This shell covers the electronics of a 14 kg outdoor robot and carries its bumper, which may hit a wall at 0.5 m/s; ten are needed a year. With x forward, y left and z up from the floor, it stands on a tray at z 125.5 and is held by M4 threads in lips at x -38 and 98, y ±101.3, z 135; a deck's underside lies at z 223 on foam squeezed to 1.4 mm, with screws at x 128, y ±54, and a switch panel's underside at z 187.5 behind x -85, with screws through the rear at y ±60, z 200. Two 7.94 mm bumper rods enter from the front to x 180 at y ±92, z 188, each held by an M5 screw that goes into its end from inside the shell, a mast bracket passes the right side at x -127 to -83, z 151 to 184, a 12 x 10.8 mm cable bushing sits there at x -66, z 153, and an aerial stands at x -153, y 0, z 218, with a second one hanging beside it at y -24.

So many seats at different heights would need a costly mould with slides. At ten a year I print the shell in PA12, with 2.5 mm walls, and paint it. Left solid, the side panels' upper rear ends, from x -128 to -77, would be up to 18.5 mm thick. Such lumps cool slowly and can sink or warp, so these ends are hollowed from below to 2.5 mm walls. The shell's side wall stays closed behind the hollows and keeps the rain out.

A hit brings 14 x 0.5² / 2 = 1.75 J into the two rods. Each sits 29 mm deep in a 14 mm socket, and 3 mm webs tie the socket to roof, floor and side, so the thin front wall does not take the blow alone.

The mast bracket's window has 0.3 mm of clearance all round, which keeps mast loads out of the nylon. A ledge 8.5 mm wide carries the deck's foam. The switch panel rests on a lower shelf, and two 5 x 4 mm openings in the rear wall let rainwater run off it. Both aerials are held by a 5 mm lug with two ribs below.

CAD program (CadQuery, mm):

```python
"""Upper body."""

import math

import cadquery as cq

SHEET = 1.52
WALL = 2.5  # of printed shells
CLEAR = {2.5: 2.9, 3: 3.4, 4: 4.5, 5: 5.5}  # ISO 273 medium
SIDES = (-1, 1)  # right, left
HULL_TOP = 124
TRAY_TOP = HULL_TOP + SHEET
SMA_D = 6.35
GLACIS_X = 178
BODY_X, BODY_Y, BODY_R, BODY_TOP = 139, 104, 11, 240
ARMOUR_Y, ARMOUR_LOW, SHOULDER_Z, ROOF_Z, ARMOUR_REAR = 120, 165, 224, 235, -77
BROW_X, NOSE_X, NOSE_Z = 163, 209, 200
ARMOUR_SIDE = [(BODY_R - BODY_X, ROOF_Z), (BODY_X, ROOF_Z), (BROW_X, SHOULDER_Z), (NOSE_X, NOSE_Z), (NOSE_X, 180), (200, ARMOUR_LOW), (68, ARMOUR_LOW), (50, 195),
               (12, 195), (-10, 173), (-10, ARMOUR_LOW), (ARMOUR_REAR, ARMOUR_LOW), (ARMOUR_REAR, 213), (BODY_R - BODY_X, 213)]
RECESS, RECESS_AT, CATCH_X = (52, 4, 34), (-46, 194), -14
NOSE_SEAMS = {  # by the corner of the side outline at which their facet begins: how far down the facet, and y
    1: [[(18, -112), (25, -116)]],
    2: [[(12, 72), (32, 97), (46, 85), (51, 84)], [(17, 56), (34, 42), (51, 44)], [(12, 15), (29, 38)], [(17, -21), (36, -36), (51, -34)], [(12, -61), (28, -40)],
        [(16, -80), (28, -91), (43, -76), (51, -76)], [(1.5, -116), (5, -118.5)], [(45, -117), (50.5, -110)]],
    3: [[(1, y), (19, y)] for y in (84, 44, -34, -76)],
    4: [[(1.5, 44), (9, 40), (9, 16)]],
}
GROOVE_W, GROOVE_DEEP = 1.6, 0.8  # of the seams in printed shells
BODY_SCREWS_X, BODY_SCREW_Z = (-38, 98), 135
BUSHING_AT, BUSHING_HOLE, BUSHING_WALL = (-66, 153), (12, 10.8), 2  # split strain relief of the mast cable, whose plug passes this hole lengthwise
DECK_Z = 223
DECK_REAR = -85
LEDGE = 8.5
FOAM_GAP = 1.4
DECK_SCREW_X, DECK_SCREW_Y = (-77, 128), 54
BAY_Z = 189
BAY_Y = 92.5
BAY_SCREW_Z = 200
BAY_SCREW_Y = 60
SHELF_LAP, SCUPPER, SCUPPER_Y = 4, (5, 4), 96  # the switch panel lies on a shelf, which drains through the rear wall
ANTENNA_X = -153
ANTENNA_Z = 218
LUG_T = 5
AERIAL_Y = -24
BUMPER_TOP = 176
ROD_D, ROD_Y, ROD_BEND, ROD_X, ROD_WEB = 7.938, 92, 12, (180, 229), 3
ROD_Z = BUMPER_TOP + ROD_BEND
BLOCK_X = (-127, -83)
BLOCK_Z = (151, 184)


def about(size, middle=0):
    return middle - size / 2, middle + size / 2


def block(xs, ys, zs, radius=0):
    """A box between limits, with its upright edges rounded."""
    spans = (xs, ys, zs)
    solid = cq.Workplane().box(*(abs(v[1] - v[0]) for v in spans)).translate(tuple(sum(v) / 2 for v in spans))
    return solid.edges("|Z").fillet(radius) if radius else solid


def facet(upper, lower):
    """The plane of a face that runs across the robot between two points of its side view, with x down the face."""
    slope = cq.Vector(lower[0] - upper[0], 0, lower[1] - upper[1]).normalized()
    return cq.Plane((upper[0], 0, upper[1]), slope, (-slope.z, 0, slope.x))


def seams(plane, lines, width, deep):
    grooves = cq.Workplane(plane)
    for line in lines:
        for a, b in zip(line, line[1:]):
            angle = math.degrees(math.atan2(b[1] - a[1], b[0] - a[0]))
            grooves = (
                grooves.moveTo((a[0] + b[0]) / 2, (a[1] + b[1]) / 2)
                .slot2D(math.dist(a, b) + width, width, angle)
                .extrude(-deep)
            )
    return grooves


def prism(plane, points, inset):
    profile = cq.Workplane(plane).polyline(points).close()
    if inset:
        profile = profile.offset2D(-inset, "intersection")
    return profile.extrude(2 * BODY_X, both=True)


def armour(inset):
    """The side panels and the nose as one solid, less inset all round."""
    half = [(ARMOUR_Y, ARMOUR_LOW), (ARMOUR_Y, SHOULDER_Z), (BODY_Y, ROOF_Z)]
    solid = prism("XZ", ARMOUR_SIDE, inset).intersect(prism("YZ", half + [(-y, z) for y, z in half[::-1]], inset))
    for s in SIDES:  # the sunken panel
        solid = solid.cut(block(about(RECESS[0] + 2 * inset, RECESS_AT[0]), (s * (ARMOUR_Y - RECESS[1] - inset), s * ARMOUR_Y), about(RECESS[2] + 2 * inset, RECESS_AT[1])))
    return solid


def tub(zs, inset=0, front=BODY_X):
    return block((inset - BODY_X, front - inset), about(2 * (BODY_Y - inset)), zs, BODY_R - inset)


deck_bosses = cq.Workplane(origin=(0, 0, DECK_Z)).pushPoints([(DECK_SCREW_X[1], s * DECK_SCREW_Y) for s in SIDES])
rods = cq.Workplane("YZ", origin=(NOSE_X, 0, ROD_Z)).pushPoints([(s * ROD_Y, 0) for s in SIDES])
ledge, shelf, dam = DECK_Z - FOAM_GAP - 3, BAY_Z - SHEET, DECK_REAR + 0.3
end, low = ARMOUR_SIDE[-1]  # lower corner of the side panels' upper rear ends
hollow = [(BODY_Y, low), (ARMOUR_Y - WALL, low), (ARMOUR_Y - WALL, SHOULDER_Z - 1.32), (BODY_Y, ROOF_Z - 3.04)]  # leaves one wall's thickness under the slope too

room = (
    armour(WALL)
    .cut(block((-BODY_X, ARMOUR_REAR + WALL), about(2 * ARMOUR_Y), (0, BODY_TOP)))
    .cut(tub((ledge, BODY_TOP)))
    .union(tub((TRAY_TOP, BODY_TOP), WALL))
    .union(tub((TRAY_TOP, ARMOUR_LOW + 5), WALL, GLACIS_X))
)
# the deck's ledge
room = room.cut(
    block((dam, BODY_X), about(2 * BODY_Y), (ledge, ledge + 3))
    .cut(block((-BODY_X, BODY_X - WALL - LEDGE), about(2 * (BODY_Y - WALL - LEDGE)), (ledge, ledge + 3), 5))
)
room = room.cut(deck_bosses.circle(8 / 2).extrude(-10))
room = room.cut(
    block((-BODY_X, dam), about(2 * BODY_Y), (shelf - WALL, shelf))
    .cut(block((WALL + SHELF_LAP + 1 - BODY_X, 0), about(2 * (BAY_Y - SHELF_LAP)), (shelf - WALL, shelf), 3))
)
room = room.cut(rods.circle(14 / 2).extrude(-(NOSE_X - ROD_X[0] + 4)))  # sockets of the bumper's arms
for s in SIDES:
    room = room.cut(block((dam, dam + WALL), (s * (BAY_Y - SHELF_LAP), s * BODY_Y), (shelf - WALL, ledge)))  # closes the switch well beside the panel
    room = room.cut(block((ROD_X[0] - 4, NOSE_X), about(ROD_WEB, s * ROD_Y), (ARMOUR_LOW, ROOF_Z)))  # webs tie each socket to roof, floor and side
    room = room.cut(block((ROD_X[0] - 4, NOSE_X), (s * ROD_Y, s * ARMOUR_Y), about(ROD_WEB, ROD_Z)))

body = (
    tub((TRAY_TOP, BODY_TOP))
    .union(tub((TRAY_TOP, ARMOUR_LOW + 5), 0, GLACIS_X))
    .union(armour(0))
    .cut(room)
)
for s in SIDES:  # hollows the side panels' upper rear ends from below
    body = body.cut(
        cq.Workplane("YZ", origin=(end + WALL, 0, 0))
        .polyline([(s * y, z) for y, z in hollow]).close()
        .extrude(ARMOUR_REAR - end - WALL)
    )
for k, lines in NOSE_SEAMS.items():
    body = body.cut(seams(facet(*ARMOUR_SIDE[k:k + 2]), lines, GROOVE_W, GROOVE_DEEP))
for s in SIDES:  # a catch strip with two studs on each side panel
    panel = cq.Plane((CATCH_X, s * ARMOUR_Y, RECESS_AT[1]), (-s, 0, 0), (0, s, 0))
    body = body.union(cq.Workplane(panel).slot2D(RECESS[2] + 7, 7, 90).extrude(1.5))
    for z in about(RECESS[2], RECESS_AT[1]):
        stud = cq.Solid.makeCone(2.8, 1.8, 3.2, cq.Vector(CATCH_X, s * ARMOUR_Y, z), cq.Vector(0, s, 0))
        body = body.union(cq.Workplane(obj=stud))
body = body.union(block((ANTENNA_X - 11, 1 - BODY_X), (AERIAL_Y - 8, 14), (ANTENNA_Z - LUG_T, ANTENNA_Z), 1))  # the antenna's lug
for s in SIDES:
    body = body.union(
        cq.Workplane("XZ", origin=(0, s * 12.5, 0))
        .polyline([(ANTENNA_X - 9, ANTENNA_Z - LUG_T), (-BODY_X, ANTENNA_Z - LUG_T), (-BODY_X, ANTENNA_Z - 26)]).close()
        .extrude(WALL / 2, both=True)
    )
body = body.cut(cq.Workplane(origin=(ANTENNA_X, 0, ANTENNA_Z)).circle(8.4 / 2).extrude(6, both=True))
body = body.cut(cq.Workplane(origin=(ANTENNA_X, AERIAL_Y, ANTENNA_Z)).circle((SMA_D + 0.35) / 2).extrude(6, both=True))
for s in SIDES:
    body = body.cut(block((-BODY_X, BODY_R - BODY_X), about(SCUPPER[0], s * SCUPPER_Y), (shelf, shelf + SCUPPER[1])))
body = body.cut(rods.circle((ROD_D + 0.25) / 2).extrude(-(NOSE_X - ROD_X[0])))
body = body.cut(rods.circle(CLEAR[5] / 2).extrude(-(NOSE_X - ROD_X[0] + 5)))
body = body.cut(deck_bosses.circle(2.2 / 2).extrude(-10))
body = body.cut(
    cq.Workplane("XZ", origin=(0, 0, BODY_SCREW_Z))
    .pushPoints([(x, 0) for x in BODY_SCREWS_X])
    .circle(CLEAR[4] / 2)
    .extrude(ARMOUR_Y, both=True)
)
body = body.cut(block((BLOCK_X[0] - 0.3, BLOCK_X[1] + 0.3), (-BODY_Y, WALL - BODY_Y), (BLOCK_Z[0] - 0.3, BLOCK_Z[1] + 0.3)))  # the mast bracket's window
body = body.cut(
    cq.Workplane("XZ", origin=(BUSHING_AT[0], WALL - BODY_Y, BUSHING_AT[1]))
    .circle(18 / 2)
    .extrude(WALL - BUSHING_WALL)
)
body = body.cut(
    cq.Workplane("XZ", origin=(BUSHING_AT[0], -BODY_Y, BUSHING_AT[1]))
    .circle(BUSHING_HOLE[0] / 2)
    .extrude(-WALL)
    .intersect(block((-BODY_X, 0), (-BODY_Y, WALL - BODY_Y), about(BUSHING_HOLE[1], BUSHING_AT[1])))
)
body = body.cut(
    cq.Workplane("YZ", origin=(-BODY_X, 0, BAY_SCREW_Z))
    .pushPoints([(s * BAY_SCREW_Y, 0) for s in SIDES])
    .circle(CLEAR[3] / 2)
    .extrude(3, both=True)
)

result = body
```
